A rail robot pulls itself along with one wheel pressed up against the underside of a steel I-beam. This is the wheel's running surface.

What it meets:
- Hub: an aluminium rim 100 mm in diameter and 36 mm wide, with two grooves 6 mm wide and 1 mm deep, centred 7 mm each side of the middle. Under the tread it is knurled and primed.
- Rail: a flat face 68 mm wide, often dusty or wet. In bends the wheel runs up to 7.5 mm off its middle.
- The wheel passes a slot 44 mm wide in the deck.

What it does:
- Running diameter 112 mm, speed up to 1 m/s.
- Pressed on with 580 N; it pulls 205 N before it slips on a dusty rail. When the brake falls in on a clean one, the tread bears up to 360 N.
- It must stay on the rim under side forces in bends.

Needed: 150 a year.

Grip on dusty steel and resistance to wear both point to polyurethane. I use TPU and mould it straight onto the hub, because a loose ring would creep under the pull. The rim goes into the mould as an insert.

The rim and the running diameter leave 6 mm of thickness. The TPU fills both grooves to 7 mm, and these two ribs hold it against side forces. The pull passes into the rim only behind the patch that touches the rail, which I estimate at 10 mm long: the brake's 360 N on 10 × 31 mm² is about 1.2 N/mm² of shear. The grooves run round the rim and can't hold that; the knurl and the primed bond do, and a sound bond bears several times as much.

The tread is 34 wide, 1 mm short of the hub at each side, so the mould can close on bare metal. Chamfers of 1.5 mm keep the edges from tearing and leave 31 mm in contact, or 19 N for each millimetre of width. In the tightest bend its edge is 17 + 7.5 = 24.5 mm from the rail's middle, well inside the flange's 34.

CAD program (FreeCAD, mm):

```python
"""Drive tread."""

import FreeCAD as App
import Part
from FreeCAD import Vector

TREAD_KEY = 1  # each tread is moulded into two grooves of this depth, on a rim that is knurled and primed
DRIVE_D, DRIVE_W, DRIVE_CORE = 112, 36, 100
DRIVE_HUB = (-DRIVE_W / 2, [(DRIVE_CORE - 2 * TREAD_KEY * (k % 2), end) for k, end in enumerate((-10, -4, 4, 10, DRIVE_W / 2))])

width = DRIVE_W - 2
tread = Part.makeCylinder(DRIVE_D / 2, width, Vector(0, 0, -width / 2))
tread = tread.makeChamfer(1.5, [e for e in tread.Edges if isinstance(e.Curve, Part.Circle)])

z, steps = DRIVE_HUB
for d, end in steps:
    tread = tread.cut(Part.makeCylinder(d / 2, end - z, Vector(0, 0, z)))
    z = end

result = tread
Part.show(result)
```
